In a powered leg joint, a toothed belt drives a strain wave gear through a short shaft. Design that shaft. Heights are from the outer face of the small bearing.

- Small ball bearing, bore 4 mm, at 0–4 mm. It is already in place, out of sight, when the shaft goes in.
- Fixed hub with a 7 mm hole, up to 6.8 mm.
- Wave generator at 12.8–17.2 mm: bore 10 mm with a flat 4.2 mm from the centre. It is bonded on and must not slide toward the small bearing.
- Larger ball bearing, bore 8 mm, at 18.2–23.2 mm, pressed on.
- Belt pulley at 24.6–30.6 mm: bore 6 mm with a flat 2.5 mm from the centre. It is bonded on.
- Torque 0.45 N m at peak; 2,880 rpm.
- Shaft, generator and larger bearing enter together from the pulley end.
- Runs in grease. 240 a year.

Everything lies on one axis, so I turn it from bar in 303, which cuts cleanly and does not rust. The diameters step up from the blind end to a collar and down again toward the pulley.

The pilot is 3.99 mm, a sliding fit, so the fitter can feel it enter the hidden bearing. Behind it the shaft is 5.5 mm, which leaves 0.75 mm all round in the hub's hole. A collar, 12 mm across and 1 mm thick, stops the wave generator. Its seat is 9.96 mm with one milled flat, which takes the torque together with the bond.

The larger bearing's seat is 8.006 mm for a light press, against a shoulder. The pulley sits on 5.96 mm with a second flat, on the same side so that both are milled in one hold. As a full round, that end sees 16 × 450 / (π × 5.96³) = 11 MPa, so the neighbours' bores decide the sizes, not strength.

The part in build123d (millimetres):

```python
"""Input shaft. Its pilot slides into the small bearing, so that the fitter feels the wave generator go home. That bearing's outer face lies at z = 4."""

import math
from build123d import *

SHAFT_FIT = 0.006
BEARINGS = {684: (4, 9, 4), 688: (8, 16, 5), 726: (6, 19, 6), 7904: (20, 37, 9)}
PULLEY_FACE, PULLEY_FLANGE = 6.6, 0.6
PLATE_T = 4
WAVE_BORE, WAVE_FLAT, WAVE_Z = 10, 4.2, (16.8, 21.2)
CAP_BEARING_Z = 22.2
PULLEY_Z = 27.4
PULLEY_SEAT_Z = 28.6
CUT = Mode.SUBTRACT
WAY = {"X": Vector(1, 0, 0), "Y": Vector(0, 1, 0), "Z": Vector(0, 0, 1)}


def outline(*corners, bevel=False):
    """A face through corners (u, v), or (u, v, radius); with bevel the third number is a chamfer."""
    turns = []
    for before, corner, after in zip(corners[-1:] + corners[:-1], corners, corners[1:] + corners[:1]):
        at, size = Vector(corner[:2]), sum(corner[2:])
        a, b = (Vector(before[:2]) - at).normalized(), (Vector(after[:2]) - at).normalized()
        half = math.radians(a.get_angle(b)) / 2
        leg = size if bevel or not size else size / math.tan(half)
        turns.append((at + a * leg, at + (a + b).normalized() * (size / math.sin(half) - size) if size else at, at + b * leg, size))
    edges = []
    for (start, middle, end, size), following in zip(turns, turns[1:] + turns[:1]):
        if size:
            edges.append(Edge.make_line(start, end) if bevel else Edge.make_three_point_arc(start, middle, end))
        if (following[0] - end).length > 1e-6:
            edges.append(Edge.make_line(end, following[0]))
    face = Face(Wire(edges))
    return face if face.normal_at().Z > 0 else -face


def rect(u0, u1, v0, v1, r=0):
    return outline((u0, v0, r), (u1, v0, r), (u1, v1, r), (u0, v1, r))


def across(axis, at):
    """The sketch plane at a coordinate: u and v are y, z across X; x, z across Y; x, y across Z."""
    return {"X": Plane.YZ.offset(at), "Y": Plane.XZ.offset(-at), "Z": Plane.XY.offset(at)}[axis]


def pad(sketch, start, end, axis="Z", mode=Mode.ADD):
    """Extrudes a sketch, or several, between two coordinates."""
    faces = [face for part in (sketch if isinstance(sketch, list) else [sketch]) for face in part.faces()]
    extrude([across(axis, min(start, end)) * face for face in faces], amount=abs(end - start), dir=WAY[axis], mode=mode)


def pocket(sketch, start, end, axis="Z"):
    pad(sketch, start, end, axis, CUT)


def turned(*corners, mode=Mode.ADD):
    """Revolves corners (r, z), or (r, z, chamfer), about z."""
    revolve(Plane.XZ * outline(*corners, bevel=True), Axis.Z, mode=mode)


BELT_PLANE = PULLEY_Z + PULLEY_FLANGE + PULLEY_FACE / 2

top, hub, pilot, seat = BELT_PLANE + 3.3, WAVE_BORE / 2 - 0.02, BEARINGS[684][0] / 2 - 0.005, (BEARINGS[688][0] + SHAFT_FIT) / 2
with BuildPart() as shaft:
    turned((0, PLATE_T + 0.4), (pilot, PLATE_T + 0.4, 0.3), (pilot, PLATE_T + 4.2), (2.75, PLATE_T + 4.2), (2.75, WAVE_Z[0] - 1), (6, WAVE_Z[0] - 1), (6, WAVE_Z[0]),
           (hub, WAVE_Z[0]), (hub, CAP_BEARING_Z, 0.3), (seat, CAP_BEARING_Z), (seat, PULLEY_SEAT_Z, 0.3), (2.98, PULLEY_SEAT_Z), (2.98, top, 0.3), (0, top))
    pocket(rect(-6, 6, WAVE_FLAT - 0.02, 7), WAVE_Z[0], CAP_BEARING_Z)
    pocket(rect(-6, 6, 2.48, 7), PULLEY_SEAT_Z, top)

result = shaft.part
```
